Design the floor of a cable cassette: a flat band, coiled on edge in an acetal cup, slides on it as a camera head pans. It must also keep in the coil, and the rotor on which it winds, while the cassette is handled, before the head's bottom plate closes up 1 mm below the cup's rim.

Datum is the cup's axis and rim plane. The rim is 67 mm across and 1.4 mm thick; the wall above it is 65.6 mm. The band leaves through a straight channel, 7.6 mm wide outside, centred 28.7 mm to one side of the axis. It ends in a pocket 8.2 mm long and 11.4 mm wide outside, centred 26.6 mm along. Both are open below and need covering. A fixed boss, 16.5 mm across and 18 mm over the fillet at its foot, comes up through the middle. Ribs on the plate start 37.5 mm from the axis, clear of the pocket. We need 2,000 a year.

A snap-on disc needs no screws and no tool. Acetal is slippery under the band's edge and springy enough for the snap. It shrinks about 2% in the mould, though, and a thin disc with a lip on one side can dish. The rotor turns only 0.3 mm above the floor, so the first mouldings must be checked for flatness.

The floor is 1 mm thick, so the bottom plate backs it directly once the head is closed; the snap only has to hold during assembly. A tongue of the same thickness covers the channel and pocket.

A 1 mm lip rises 3.4 mm round the rim, with 0.1 mm of play, and is 69.2 mm across, clear of the ribs. Three barbs, each 12 degrees long, hook 0.6 mm over the rim. Under each one a 28-degree window frees the lip from the floor so that it can spring. The mould's blades come up through the same windows to form the barbs' undersides, so no side slide is needed. The lip stops where the channel leaves the cup.

The middle hole is 18.6 mm, about 1 mm clear of the boss all round and 0.3 mm clear of the fillet at its foot.

CAD program (CadQuery, mm):

```python
"""Cassette lid. The smooth floor on which the band's edge slides. Its lip snaps over the cup's rim, and keeps coil and rotor in until the bottom plate backs it. The cup's rim plane is z = 6, with the cup above it."""

import cadquery as cq

PLATE_Z = 1.5
PLATE_FLOOR = 3.5
CUP_R = 31.3
CUP_ROOF = 17
CUP_WALL = 1.5
SPUR_X = -30.7
SPUR_Y = 28.7
SPUR_W = 4.6
BUSH_X = -29.1
BUSH_W = 8.4
BUSH_T = 5
LID_T, LID_LIP, LID_HOLE, LID_PLAY = 1, (1, 3.4), 18.6, 0.1  # the lip's thickness and height
CUP_RIM = (0.7, 1.4)  # round the cup's mouth: how far it stands out, and its height
LID_BARB, BARB_ARC, BARB_FIRST, LID_WINDOW = 0.6, 12, 50, (1.5, 28)  # three barbs snap over it; a window under each, so wide and so many degrees long, lets the lip spring


def turned(profile, arc=360):
    """Revolves corners (r, z) about Z."""
    return cq.Workplane("XZ").polyline(profile).close().revolve(arc, (0, 0, 0), (0, 1, 0))


def block(xs, ys, zs):
    size = [b - a for a, b in (xs, ys, zs)]
    return cq.Workplane("XY").box(*size, centered=False).translate((xs[0], ys[0], zs[0]))


LID_Z = PLATE_Z + PLATE_FLOOR
CUP_Z = LID_Z + LID_T
RIM_R, RIM_Z = CUP_R + CUP_WALL + CUP_RIM[0], CUP_Z + CUP_RIM[1]


def spur_floor(grow, end):
    """The channel that leaves the cup at a tangent, with the bush's pocket across it."""
    plan = cq.Workplane("XY", origin=(0, 0, LID_Z))
    channel = plan.center(end / 2, SPUR_Y).rect(-end, SPUR_W + 2 * grow).extrude(LID_T)
    pocket = (
        cq.Workplane("XY", origin=(BUSH_X + BUSH_T / 2, SPUR_Y, LID_Z))
        .rect(BUSH_T + 0.2 + 2 * grow, BUSH_W + 2 * grow)
        .extrude(LID_T)
    )
    return channel.union(pocket)


def lid_sectors(corners, arc):
    """A section in (r, z), swept through arc degrees at each barb."""
    sector = turned(corners, arc)
    sectors = cq.Workplane("XY")
    for k in range(3):
        sectors = sectors.add(sector.rotate((0, 0, 0), (0, 0, 1), BARB_FIRST + 120 * k - arc / 2))
    return sectors.combine()


def lid_windows():
    edge = RIM_R + LID_PLAY + 0.1
    return lid_sectors([(edge - LID_WINDOW[0], LID_Z), (edge + 0.05, LID_Z), (edge, RIM_Z), (edge - LID_WINDOW[0] + 0.05, RIM_Z)], LID_WINDOW[1])


inner, tip, top = RIM_R + LID_PLAY, RIM_R - LID_BARB, CUP_Z + LID_LIP[1]
lid = (
    turned([(0, LID_Z), (inner + LID_LIP[0], LID_Z), (inner + LID_LIP[0] - 0.1, top), (inner, top), (inner, CUP_Z), (0, CUP_Z)])
    .cut(lid_windows())
    .union(lid_sectors([(inner + 0.3, RIM_Z), (inner + 0.3, top - 0.1), (inner - 0.1, top - 0.1), (tip, RIM_Z + 0.4), (tip, RIM_Z)], BARB_ARC))
    .cut(block((SPUR_X - CUP_R, -SPUR_X / 3), (SPUR_Y - BUSH_W, 2 * CUP_R), (CUP_Z, CUP_ROOF)))
    .union(spur_floor(CUP_WALL, BUSH_X))
    .cut(cq.Workplane("XY", origin=(0, 0, LID_Z)).circle(LID_HOLE / 2).extrude(LID_T))
)

result = lid
```
